This bar carries the finger of a feed-track gate and is pushed and pulled 12.7 mm by a piston rod. It runs in a greased, hard-anodised aluminium guide, 8 mm square and 22 mm long. Measure from the bar's rear end. Fully out, the guide's mouth is at 20 mm and the finger's seat ends at 63 mm. Fully back, the rear 11 mm lies in a round hole of 9.9 mm. The rod ends in a head 4.4 mm across and 1.92 mm long, beyond a neck 2.7 mm across and 2.3 mm long. It may sit 0.25 mm off axis, and the bar must lift off it by hand. The finger takes two M4 screws, 4.5 and 18 mm back from the front end, and has a 0.5 mm radius in its inside corner. Loads are 12 N sideways 3.5 mm beyond the front end, and 400 N blows along the axis. Yearly need: 800.

Strength is not the problem: 12 N at 46.5 mm from the mouth is 558 N mm, or about 7 MPa in an 8 mm square. Wear is, so the bar is 42CrMo4, induction hardened from the tail and ground on four sides. The hardening stops short of the M4 threads.

It is ground to 7.96 × 7.94 mm; the smaller height allows for the coating in the channel.

To enter the round hole, the last 11.2 mm has its corners rounded off to 9.5 mm across. That leaves flats about 5.2 mm wide to bear on the guide. A shallow 30° ramp round the end lets the tail ride up on the grease.

The rod's head enters a T-slot open below. The slot is 3.3 mm wide at the neck, so it floats 0.3 mm each way, more than the 0.25 mm of misalignment. Along the stroke the head has only 0.08 mm of backlash. The front edges are chamfered 0.7 mm to clear the finger's corner radius.

CAD program (FreeCAD, mm):

```python
"""Slide. Its origin is the middle of the tail."""

import math
import FreeCAD as App
import Part
from FreeCAD import Vector

M4 = (4, 0.7)
CYLINDER_L, GUIDE_L = 38, 22
LENGTH = CYLINDER_L + GUIDE_L
LEAD = 0.3  # lead-in at fits and threads
CHANNEL = 8
STROKE = 12.7
SEAL_GROOVE = 1.6
LAND = 0.8  # beside each groove
WELL_X = 0.8
ADJUSTER_HEAD_H = 1.9
PAD_H = 1.5
PAD_SUNK = 0.8
PAD_X = WELL_X + ADJUSTER_HEAD_H - PAD_SUNK
STOP_X = PAD_X + PAD_H
MAGNET_H = 2
HUB_L = MAGNET_H + 0.3
GROOVE_Z = HUB_L + LAND
PISTON_L = GROOVE_Z + SEAL_GROOVE + LAND
BUMPER_H = 1
PISTON_X = STOP_X + STROKE
GLAND_X = PISTON_X + PISTON_L + BUMPER_H
GLAND_WEB = 4.2
RECESS_D, TAIL_GAP = 9.9, 0.5  # room for the slide's tail, and its gap to the gland when retracted
SLIDE_H, SLIDE_W = CHANNEL - 0.06, CHANNEL - 0.04  # anodising takes 0.025 of the play in height, and none in width
SLIDE_EDGE, TIP_EDGE = 0.3, 0.7
SLIDE_OUT = 43
TAIL_X = GLAND_X + GLAND_WEB + TAIL_GAP + STROKE
TIP_X = LENGTH + SLIDE_OUT
SLIDE_L = TIP_X - TAIL_X
TAIL_D, TAIL_L = RECESS_D - 0.4, 11.2
TAIL_LEAD_L, TAIL_LEAD = 0.4, 30  # the tail rides up on the grease over this ramp, in mm and degrees
T_LIP, T_NECK_W, T_HEAD_W, T_HEAD_L = 2, 3.3, 6, 2
TOOL_FIRST, TOOL_PITCH = 4.5, 13.5
TOOL_XS = [-TOOL_FIRST - TOOL_PITCH, -TOOL_FIRST]


def polygon_face(*points):
    points = [Vector(*p) for p in points]
    return Part.Face(Part.makePolygon(points + points[:1]))


ramp, tail_r = TAIL_LEAD_L * math.tan(math.radians(TAIL_LEAD)), TAIL_D / 2
slide = Part.makeBox(SLIDE_L, SLIDE_W, SLIDE_H, Vector(0, -SLIDE_W / 2, -SLIDE_H / 2))
slide = slide.makeChamfer(SLIDE_EDGE, [e for e in slide.Edges if e.BoundBox.XLength > SLIDE_L / 2])
for z in (-SLIDE_H / 2, SLIDE_H / 2):
    tip = polygon_face(
        (SLIDE_L - TIP_EDGE, -CHANNEL, z),
        (SLIDE_L, -CHANNEL, z - TIP_EDGE),
        (SLIDE_L + TIP_EDGE, -CHANNEL, z),
        (SLIDE_L, -CHANNEL, z + TIP_EDGE),
    )
    slide = slide.cut(tip.extrude(Vector(0, 2 * CHANNEL, 0)))

# The tail's corners are rounded off to enter the gland, and its end has a ramp all round
tail = polygon_face(
    (0, tail_r - ramp, 0), (TAIL_LEAD_L, tail_r, 0), (TAIL_L, tail_r, 0), (TAIL_L, CHANNEL, 0), (0, CHANNEL, 0)
)
slide = slide.cut(tail.revolve(Vector(0, 0, 0), Vector(1, 0, 0), 360))
for angle, half in ((0, SLIDE_W / 2), (90, SLIDE_H / 2), (180, SLIDE_W / 2), (270, SLIDE_H / 2)):
    wedge = polygon_face((0, half - ramp, -CHANNEL), (TAIL_LEAD_L, half, -CHANNEL), (0, half, -CHANNEL))
    wedge = wedge.extrude(Vector(0, 0, 2 * CHANNEL))
    slide = slide.cut(wedge.rotated(Vector(0, 0, 0), Vector(1, 0, 0), angle))

# T-slot for the rod's head
for x, width, length in ((0, T_NECK_W, T_LIP), (T_LIP, T_HEAD_W, T_HEAD_L)):
    r = width / 2
    left, right = Vector(x, -r, 0), Vector(x, r, 0)
    arc = Part.Arc(right, Vector(x, 0, r), left).toShape()
    sides = Part.makePolygon([left, Vector(x, -r, -SLIDE_H), Vector(x, r, -SLIDE_H), right])
    slot = Part.Face(Part.Wire([arc] + sides.Edges))
    slide = slide.cut(slot.extrude(Vector(length, 0, 0)))

# Tooling threads
for x in TOOL_XS:
    hole = Part.makeCylinder(M4[0] / 2, 2 * SLIDE_H, Vector(SLIDE_L + x, 0, -SLIDE_H))
    sink = Part.makeCone(M4[0] / 2, M4[0] / 2 + LEAD, LEAD, Vector(SLIDE_L + x, 0, SLIDE_H / 2 - LEAD))
    slide = slide.cut(hole).cut(sink)

result = slide.removeSplitter()
Part.show(result)
```
